- Threaded tube that holds a faucet to the basin and lets both supply hoses through.
- Datum: top of the deck.
- Faucet body above: M32 x 1.5 thread from 1.6 to 13 mm, then a Ø30.5 mm bore to a flat seat at 16 mm, whose inner edge is Ø28 mm.
- Deck: Ø35 mm hole, up to 35 mm thick.
- Under the deck: washers 5 mm thick together, a 2 mm gap, then a ring nut M32 x 1.5, 9.5 mm high.
- Hoses: two Ø11.5 mm ends side by side, their outer edges up to 13.2 mm from the axis.
- Pull: about 1 kN when someone leans on the spout.
- Screwed firmly into the body at the factory; damp cupboard; 60,000 a year.

The two hose ends need a 26.4 mm circle, so the bore is 27 mm. Inside an M32 thread that leaves a 2.5 mm wall, about 1.6 mm under the thread's root. The 1 kN pull gives only about 7 MPa there.

The piece is turned from thick brass tube, C360, which cuts cleanly and wastes less than bar.

It is 72 mm long: 16 mm in the body and 56 mm below the deck's top. The thickest deck with washers, gap and nut takes 51.5 mm. The thread runs the whole way to the nose, so thin decks clamp too.

A plain nose, 30 mm across and 5 mm long, passes the body's thread and stops on the seat, so the shank tightens against a face. Two notches in the lower end, 5 mm wide and 3 mm deep, take the driving key.

The model, in FreeCAD:

```python
"""Shank. z = 0 is its lower end, 56 mm below the top of the deck."""

import FreeCAD as App
import Part
from FreeCAD import Vector

SHANK_SEAT = 16
SHANK_D = 32
SHANK_BORE = 27
SHANK_BELOW = 56
NOSE_D = 30
NOSE_L = 6
NOTCH_W, NOTCH_DEPTH = 5, 3  # for the driving key
SHANK_L = SHANK_BELOW + SHANK_SEAT

notch = Part.makeBox(
    NOTCH_W, 2 * SHANK_D, NOTCH_DEPTH, Vector(-NOTCH_W / 2, -SHANK_D, 0)
)

chamfer = (SHANK_D - NOSE_D) / 2
body_l = SHANK_L - NOSE_L + 1
profile = Part.makePolygon([
    Vector(SHANK_BORE / 2, 0, 0),
    Vector(NOSE_D / 2, 0, 0),
    Vector(SHANK_D / 2, 0, chamfer),
    Vector(SHANK_D / 2, 0, body_l - chamfer),
    Vector(NOSE_D / 2, 0, body_l),
    Vector(NOSE_D / 2, 0, SHANK_L),
    Vector(SHANK_BORE / 2, 0, SHANK_L),
    Vector(SHANK_BORE / 2, 0, 0),
])
shank = Part.Face(profile).revolve(Vector(0, 0, 0), Vector(0, 0, 1), 360)
shank = shank.cut(notch)

result = shank
Part.show(result)
```
